The base carries the slide of a router's tool magazine and stands on edge, its long side level. Measured from the centre of its working face, x lengthways and y up, it takes two size 15 profile rails 380 mm long at y = ±48, with M4 screws every 60 mm. It also takes a cylinder bracket (M6 at x = 67 and 83, y = ±17) and a stop block (M8 at x = -185.5, y = ±16). Six M8 screws from the router's bracket come from behind at x = -150, 0 and 150, y = ±24. Two cable clips need M4 threads in the end at x positive, at y = -15.5 and 39.5. About 330 N hangs on the rails, acting downwards across them, and the cylinder pushes bracket and stop apart with 483 N. The workshop is dusty; 600 are needed a year.

The rails must lie parallel and the weight acts across them, so the rail seats decide this part. I mill it from 6061 plate, 400 × 130 × 20 mm, and anodise it.

Each rail lies in a bed 2 mm deep and 16 mm wide. The lower bed is shifted 0.5 mm so that its rail bears on the outer, lower wall. The 330 N then goes into a shoulder and not into the grip of M4 screws. The upper rail has 0.5 mm of room on each side and is aligned to the first. Both beds are cut from one zero.

The 20 mm thickness lets the M4 rail threads be blind, 13 mm deep below the bed, with metal left behind them. The M6 and M8 holes are tapped right through, so bracket and stop screw on from the front and the router's screws enter from behind. The clip threads sit at mid-thickness in the end face. The edges of the working face have a 0.5 mm chamfer.

The part in CadQuery (millimetres):

```python
"""Base."""

import cadquery as cq

BASE_L, BASE_W, BASE_T, BASE_CHAMFER = 400, 130, 20, 0.5
RAIL_W = 15
RAIL_PITCH = 60
RAIL_HOLES = 7
RAIL_SPAN, BED_W, BED_H = 96, 16, 2
SADDLE_L = 124
STOP_T = 25
STOP_REACH = 19
CLIP_YS = (150, 205)
CLIP_REACH = 9.5
PITCH = {4: 0.7, 6: 1, 8: 1.25, 10: 1.25, 12: 1}
THREAD_L = {4: 13, 6: 16, 8: 25}  # blind threads, with the tap's lead
SLIDE_Y = 175
BASE_X = 92
CYL_X = 198
STOP_X = -SADDLE_L / 2 - STOP_REACH - STOP_T / 2


def pairs(xs, y):
    return [(x, side * y) for x in xs for side in (-1, 1)]


RAIL_YS = (-RAIL_SPAN / 2, RAIL_SPAN / 2)
RAIL_XS = [RAIL_PITCH * (k - (RAIL_HOLES - 1) / 2) for k in range(RAIL_HOLES)]
RAIL_AT = pairs(RAIL_XS, RAIL_SPAN / 2)
BED_YS = (RAIL_YS[0] + (BED_W - RAIL_W) / 2, RAIL_YS[1])  # the master rail lies against its bed's outer wall
STOP_AT = pairs([0], 16)
FOOT_AT = pairs((-39, -23), 17)
BASE_STOP_AT, BASE_FOOT_AT = ([(x0 - BASE_X + x, y) for x, y in points] for x0, points in ((STOP_X, STOP_AT), (CYL_X, FOOT_AT)))
BASE_CLIP_AT = [(y - SLIDE_Y + CLIP_REACH, -BASE_T / 2) for y in CLIP_YS]
MOUNT_AT = pairs((-150, 0, 150), 24)  # M8, for the router's slotted bracket


def blind_thread(places, d):
    """A tapped hole at the current places, drilled three pitches deeper than its thread."""
    return places.cboreHole(round(d - PITCH[d], 1), d, THREAD_L[d], THREAD_L[d] + 3 * PITCH[d])


base = (
    cq.Workplane("XY")
    .rect(BASE_L, BASE_W)
    .extrude(-BASE_T)
    .faces(">Z")
    .edges()
    .chamfer(BASE_CHAMFER)
    .pushPoints([(0, y) for y in BED_YS])
    .rect(BASE_L, BED_W)
    .cutBlind(-BED_H)
)
base = blind_thread(base.copyWorkplane(cq.Workplane("XY", origin=(0, 0, -BED_H))).pushPoints(RAIL_AT), 4)
base = blind_thread(base.copyWorkplane(cq.Workplane("YZ", origin=(BASE_L / 2, 0, 0))).pushPoints(BASE_CLIP_AT), 4)
base = (
    base.copyWorkplane(cq.Workplane("XY"))
    .pushPoints(BASE_FOOT_AT)
    .hole(6)
    .pushPoints(MOUNT_AT + BASE_STOP_AT)
    .hole(8)
)

result = base
```
